Background: inside a pool cleaner's hose joint, an inner pipe has to hang from the end of an outer pipe. This piece connects the two. Owners take it off by thumb when they change the valve.

Datum: the outer pipe's end face, from 33.2 to 36.4 mm in diameter.
- The inner pipe is 27.6 mm across. It has a 29.4 mm rib whose lower face is 6.1 mm above the datum.
- The hose's cuff slides over afterwards. Its bore is 37.4 mm at the datum and 37.2 mm at the rib.
- Suction must pass lengthwise between the pipes through at least 190 mm².
- It carries the inner pipe and the pull of a soft valve; allow 17 N.
- Wet with chlorinated water all season.
- 30,000 a year.

It must come off by thumb yet never by itself, so I let the hose's cuff do the locking. The ring is split by 6 mm and spreads over the rib. Once the cuff is on, only about 0.5 mm is free around it, and it can't open far enough to pass the rib.

The outside is 36.4 mm and the height 6 mm, which leaves 0.1 mm under the rib. The hoop is thin, with a 34 mm bore, and rests on the outer pipe's end. Six pads, each 2 mm wide, reach in from it to 27.8 mm and catch under the rib. Between them about 235 mm² stays open into the outer pipe; a solid ring that reached in as far would have closed the passage.

The rib just above the pads leaves less than that, though, and so it sets the hoop's bore. Between the rib and the hoop's upper edge, 34.2 mm across, lie 240 mm²; the pads take 27 and the split adds 9, so about 222 mm² is left, and 190 are needed. A 33 mm bore would leave only about 178 mm². The wider bore makes the hoop 1.2 mm thick.

PP takes the spreading and the chlorine. The walls taper slightly and the split widens upward, so the ring leaves a simple injection mould with a straight pull.

The model, in CadQuery:

```python
"""Locating ring. A split ring that snaps under the inner pipe's rib, in the open; the hose's cuff then keeps it shut.
Between its pads, suction reaches the chamber round the valve. With it thumbed off, valve and inner pipe slide out of the chamber's mouth."""

import cadquery as cq

INNER_R = 13.8
LOCATOR_H, LOCATOR_R, LOCATOR_SPLIT = 6, 18.2, 6
LOCATOR_BORE_R, LOCATOR_PADS, LOCATOR_PAD_W = 17, 6, 2  # 220 mm2 stay open past the inner pipe's rib, to fill the chamber in 0.05 s


def revolved(*points):
    """A closed outline of straight lines, as (radius, z), revolved about Z."""
    return cq.Workplane("XZ").polyline(points).close().revolve(360, (0, 0), (0, 1))


ring = revolved((LOCATOR_BORE_R, 0), (LOCATOR_R, 0), (LOCATOR_R - 0.1, LOCATOR_H - 0.6), (LOCATOR_R - 0.6, LOCATOR_H),
                (LOCATOR_BORE_R + 0.1, LOCATOR_H))

pad_length = LOCATOR_BORE_R - INNER_R + 1.5
pads = (
    cq.Workplane("XY")
    .polarArray(INNER_R - 1 + pad_length / 2, 180 / LOCATOR_PADS, 360, LOCATOR_PADS)
    .rect(pad_length, LOCATOR_PAD_W)
    .extrude(LOCATOR_H, taper=0.6)
)

bore = revolved((0, 0), (INNER_R + 0.2, 0), (INNER_R + 0.1, 0.4), (INNER_R + 0.1, LOCATOR_H), (0, LOCATOR_H))

split = (
    cq.Workplane("XY")
    .center(LOCATOR_R, 0)
    .rect(2 * LOCATOR_R, LOCATOR_SPLIT)
    .extrude(LOCATOR_H, taper=-1)
)

result = ring.union(pads).cut(bore).cut(split)
```
